- Job: hold the motor that lifts a desktop 3D printer's bed, shaft upward, on the rear wall.
- Datum: the motor's axis and its mounting face.
- Wall: flat upright acrylic sheet, 5 thick, its face 34 behind the axis. It can be drilled anywhere and reached from outside.
- Motor: 42 square, 34 long, 0.23 kg, hanging below the face. Four M3 threads 4.5 deep on a 31 square; pilot 22 across, 2 high.
- Above: a coupling 18 across starts 10 over the face.
- Load: 21 N down through the shaft, and 0.26 N m of torque.
- The coupling places the motor, so the mount is fixed to the wall last.
- The motor's case may reach 70 °C.
- 3,000 a year.

A warm motor hangs on this part all its life, so I choose glass-filled nylon, which creeps less than ABS at 70 °C. It is injection moulded.

A 3 mm plate carries the motor, with a 22.3 hole for the pilot and four 3.3 holes. Motor and bed together pull down with about 23 N, 34 from the wall. To resist that tipping, the back wall reaches 20 down and the two wall screws sit near the top, 15.5 above its lower edge. They share 23 x 34 / 15.5 = 50 N.

Side walls 2.5 thick join plate and back wall. They taper from 20 deep at the wall to 2 at the front, and leave 1.5 beside the motor. The screws come through the wall from outside into 2.4 pilots, so the mount can settle on the coupling before they are tightened. The pilots lie across the mould's opening, so a slide forms that face.

The part in CadQuery (millimetres):

```python
"""Z motor mount."""

import cadquery as cq

M3_CLEAR = 3.3
DRAFT, FINE_DRAFT, WALL = 1, 0.6, 2.5
STIFF_PILOT = 2.4  # for a 2.9 thread-forming screw in glass-filled nylon
BIG_MOTOR = (42, 31, 34)  # the motor's face, hole square and length
SPIGOT_D = 22
MOUNT_T = 3
Z_ROD_F = 34
Z_MOUNT_PITCH = 43
Z_MOUNT_DROP = 4.5
Z_MOUNT_H = 20


def rib(x0, x1, y0, y1, height, draft=DRAFT):
    """A rectangular rib or wall with draft, rooted at z = 0; a negative height hangs down."""
    solid = (
        cq.Workplane("XY")
        .center((x0 + x1) / 2, (y0 + y1) / 2)
        .rect(abs(x1 - x0), abs(y1 - y0))
        .extrude(abs(height), taper=draft)
    )
    return solid if height > 0 else solid.mirror("XY")


side = BIG_MOTOR[0] / 2 + 4
front, back = -BIG_MOTOR[0] / 2, Z_ROD_F + 1

# side walls, sloping up towards the front
mount = rib(-side, -side + WALL, back, front, -Z_MOUNT_H, FINE_DRAFT).union(
    rib(side, side - WALL, back, front, -Z_MOUNT_H, FINE_DRAFT)
)
slope = (
    cq.Workplane("YZ")
    .polyline([(front - 3, -1), (front + 57, -21), (front + 3 - 6, -21)])
    .close()
    .extrude(side + 5, both=True)
)
mount = mount.cut(slope)

# motor plate and back wall
mount = mount.union(rib(-side, side, back, front, MOUNT_T))
mount = mount.union(rib(-side, side, back, Z_ROD_F - WALL, -Z_MOUNT_H, FINE_DRAFT))

# screw bosses
for way in (-1, 1):
    mount = mount.union(
        rib(way * side, way * (Z_MOUNT_PITCH / 2 - 3), back, Z_ROD_F - 8, -2 * Z_MOUNT_DROP, FINE_DRAFT)
    )

# flat back face
mount = mount.cut(
    cq.Workplane("XY", origin=(0, Z_ROD_F, 0)).box(4 * side, 10, 4 * Z_MOUNT_H, centered=(True, False, True))
)

# screw pilots, from the back
pilots = (
    cq.Workplane("XZ", origin=(0, Z_ROD_F, -Z_MOUNT_DROP))
    .rarray(Z_MOUNT_PITCH, 1, 2, 1)
    .circle(STIFF_PILOT / 2)
    .extrude(8.5)
)
mount = mount.cut(pilots)

# motor spigot and screws
mount = mount.cut(cq.Workplane("XY").circle((SPIGOT_D + 0.3) / 2).extrude(MOUNT_T))
mount = mount.cut(
    cq.Workplane("XY")
    .rarray(BIG_MOTOR[1], BIG_MOTOR[1], 2, 2)
    .circle(M3_CLEAR / 2)
    .extrude(MOUNT_T)
)

result = mount
```
